- One sits at each end of a toothed pulley to keep a 15 mm belt on it. It also sets the distance from pulley to bearing.
- Shaft: 12.01 mm journal, rising to a 14 mm shoulder level with the pulley's end. The flange stops there.
- Bearing: 12 x 28 x 8 mm, its face 2.9 mm from the shoulder. Only the inner ring, up to 17.1 mm across, may be touched.
- Belt: its back runs at 25.8 mm diameter.
- The finished set slides sideways through a 28 mm bore.
- Turns with the shaft, at up to 560 rpm.
- 2,400 a year.

Two diameters bound the rim. It must stand above the belt's back at 25.8 mm and still pass the 28 mm bore. At 27 mm it stands 0.6 mm above the belt and has 0.5 mm of room all round in the bore.

The part is round and small, so it is turned from 6061-T6 bar. The rim is 1.5 mm thick. A hub of 16 mm carries on to the full 2.9 mm and presses on the bearing's inner ring alone, which leaves 1.4 mm between the rim and the standing outer ring.

The bore is 12.1 mm, an easy slide over the journal. The flange needs no grip of its own, because the pressed-on bearing traps it against the 14 mm shoulder.

The part in build123d (millimetres):

```python
"""Pulley flange."""

from build123d import *

CHAMBER_W = 23
PULLEY_W = 17
RIM_D, RIM_T, RIM_HUB_D, RIM_BORE = 27, 1.5, 16, 12.1
END_FLOAT = 0.2                                    # of a shaft's two bearings between their covers
BEARING_AT = (CHAMBER_W - END_FLOAT) / 2
RIM_L = BEARING_AT - PULLEY_W / 2
FLOOR = (Align.CENTER, Align.CENTER, Align.MIN)

with BuildPart() as flange:
    Cylinder(RIM_D / 2, RIM_T, align=FLOOR)
    Cylinder(RIM_HUB_D / 2, RIM_L, align=FLOOR)
    Hole(RIM_BORE / 2)

result = flange.part
```
